- Purpose: close the open slot in the outer face of an upright, so that nickel clippings from battery welding do not collect there and the face can be wiped.
- The slot is 8.2 mm wide between lips 4.3 mm deep. Behind the lips it widens to 19.6 mm; its floor lies 11.6 mm below the face.
- Measured from the upright's foot, a bracket covers the slot up to 40 mm and a beam closes it at 392 mm.
- Nothing may stand proud of the face.
- It carries no load, but must stay in when wiped and come out by hand for access to the slot.
- Indoors, at room temperature.
- 400 a year.

The strip must hold itself in the slot and still come out, which suits a springy plastic section. It is a PVC U, pressed in open side first, with its 1 mm web flush with the upright's face.

The section is 8.2 mm wide and fills the opening. Each leg carries a barb that reaches 0.4 mm behind the 4.3 mm lip. Below the barb the leg tapers inward, so that it finds the slot and closes as it is pushed in. The legs end 11.4 mm deep, so that they stand on the slot's floor at 11.6 mm after 0.2 mm. Legs of 6 mm would be enough for the barbs, but they would end 5.6 mm short of the floor; nothing would then stop the web at the face, and wiping could push it in.

The strip must also come out by hand. Barbs with backs square to the pull would not let go, and with the web flush and both ends shut in there is nothing to grip. So the barbs' backs slope at 45 degrees, and the web has a 5 mm hole 10 mm above its lower end. A small screwdriver in the hole lifts that end, and the fingers peel out the rest. An open hole would let clippings into the slot, so a piece of soft foam, 8 mm wide, 12 mm deep and 15 mm long, is wedged behind it, between the legs, which stand 6.2 mm apart. It gives way to the screwdriver. The model leaves the foam out.

Slot cover is sold by the metre, so the only work is a saw cut, the hole and its foam, provided that a stock section has such legs and barbs; if none has, it must be extruded to order. The strip is cut to 351 mm. At 352 mm it would fill the run from the bracket's upper edge at 40 mm to the beam at 392 mm, with no play for the saw. It needs no glue or finish.

The model, in build123d:

```python
"""Outer strip. z = 0 is its lower end, 40 mm above the upright's foot; x = 0 is the upright's outer face."""

from build123d import *

Z = Vector(0, 0, 1)
PROFILE = 40
SLOT = 8.2
LIP = 4.3
POST_Y = -10
POST_L = 392
REAR_Y, REAR_POST_L = 230, 232
BEAM_L = 800
SIDE_RAIL_L = REAR_Y - POST_Y - PROFILE
BRACKET = 40
STRIP_WALL, STRIP_DEPTH, STRIP_BARB = 1, 11.4, 0.4  # the slot's floor, at 11.6, stops the legs
SAW_PLAY = 1
LIFT_HOLE_D, LIFT_HOLE_Z = 5, 10  # for a small screwdriver; soft foam 8 x 12 x 15, not drawn, closes it from behind


def outline(points, plane=Plane.XY):
    """A sketch through (x, y) or (x, y, corner radius)."""
    with BuildSketch(plane) as sketch:
        with BuildLine():
            Polyline([p[:2] for p in points], close=True)
        make_face()
        for radius in {p[2] for p in points if len(p) > 2}:
            rounded = [Vector(p[:2]) for p in points if p[2:] == (radius,)]
            fillet([v for v in sketch.vertices() if any((Vector(v) - p).length < 1e-6 for p in rounded)], radius)
    return sketch.sketch


def along_z(points, z0, z1, mode=Mode.ADD):
    extrude(outline(points, Plane.XY.offset(z0)), z1 - z0, dir=Z, mode=mode)


def strip_outline():
    """A U that lies flush in the slot, with a barb behind each lip. The barbs' backs slope at 45 degrees, so that it comes out again."""
    w = SLOT / 2
    leg = [(0, w), (-LIP, w), (-LIP - STRIP_BARB, w + STRIP_BARB), (-STRIP_DEPTH, w - STRIP_BARB / 2), (-STRIP_DEPTH, w - STRIP_WALL), (-STRIP_WALL, w - STRIP_WALL)]
    return leg + [(x, -y) for x, y in leg[::-1]]


STRIP_L = {"beam": BEAM_L, "post": POST_L, "outer": POST_L - BRACKET - SAW_PLAY, "rear": REAR_POST_L - BRACKET, "rail": SIDE_RAIL_L}
where = "outer"

with BuildPart() as piece:
    along_z(strip_outline(), 0, STRIP_L[where])
    with Locations((-STRIP_WALL / 2, 0, LIFT_HOLE_Z)):
        Cylinder(LIFT_HOLE_D / 2, STRIP_WALL, rotation=(0, 90, 0), mode=Mode.SUBTRACT)

result = piece.part
```
